Between the circuit board of a small keypad and its bottom plate there has to be a spacer, or the solder joints would carry the thumb's pressure. Datum: the board's middle.

1. Board and bottom plate are both 66 × 44 mm. M3 screws pass through at ±29, ±18 into the bottom plate.
2. Six key switches, 12 mm square, are soldered at x = -16, 0 and 16, y = ±7.5. Their joints stand up to 2 mm below the board.
3. A ribbon plug, 17 × 6 mm, comes up to the board from below at (0, 17.5), and its ribbon leaves toward +y. The bottom plate has a notch for it in the middle of the +y edge, 24 mm wide and 10 mm deep.
4. Dry indoor use. Four keypads a year, one spacer in each.

The spacer must hold the board up at its edge and leave the middle free. A flat U of 3 mm acrylic, cut by laser, does that and keeps the solder joints 1 mm off the bottom plate.

The opening is 49 mm wide and runs 37 mm in from the +y edge. The switches reach x = ±22 and y = -13.5, so their joints stay at least 1 mm from its walls, even at the rounded corners. Because it is open on the +y side, the ribbon and its plug need no cut-out of their own.

That leaves legs 8.5 mm wide and a cross strip of 7 mm, enough for 3.4 mm clearance holes with more than 2 mm of acrylic round them. The screws clamp the frame between board and bottom plate, so it needs no thread. The outside follows the board, with 4 mm corners.

The model, in CadQuery:

```python
"""Keypad frame."""

import cadquery as cq

CLEAR = {3: 3.4, 4: 4.5, 5: 5.5, 6: 6.6}  # clearance holes, by thread
BOARDS = {"controller": (88, 104, 39, 47), "sensor": (92, 104, 39, 47), "power": (72, 56, 32, 24), "regulator": (72, 47, 32, 19.5), "switch": (47, 72, 19.5, 32),
          "driver": (66, 60, 29, 26), "keypad": (66, 44, 29, 18)}
KEYPAD_FRAME_T = 3
KEYPAD_CORNER = 4
KEYPAD_WINDOW = (49, 37)


def screw_holes(name):
    return [(x * BOARDS[name][2], y * BOARDS[name][3]) for x in (-1, 1) for y in (-1, 1)]


length, width = BOARDS["keypad"][:2]
window = (
    cq.Workplane("XY")
    .center(0, width / 2)  # open to the ribbon's side
    .box(KEYPAD_WINDOW[0], 2 * KEYPAD_WINDOW[1], KEYPAD_FRAME_T, centered=(True, True, False))
    .edges("|Z")
    .fillet(KEYPAD_CORNER)
)
frame = (
    cq.Workplane("XY")
    .box(length, width, KEYPAD_FRAME_T, centered=(True, True, False))
    .edges("|Z")
    .fillet(KEYPAD_CORNER)
    .cut(window)
    .faces(">Z")
    .workplane(origin=(0, 0, 0))
    .pushPoints(screw_holes("keypad"))
    .hole(CLEAR[3])
)

result = frame
```
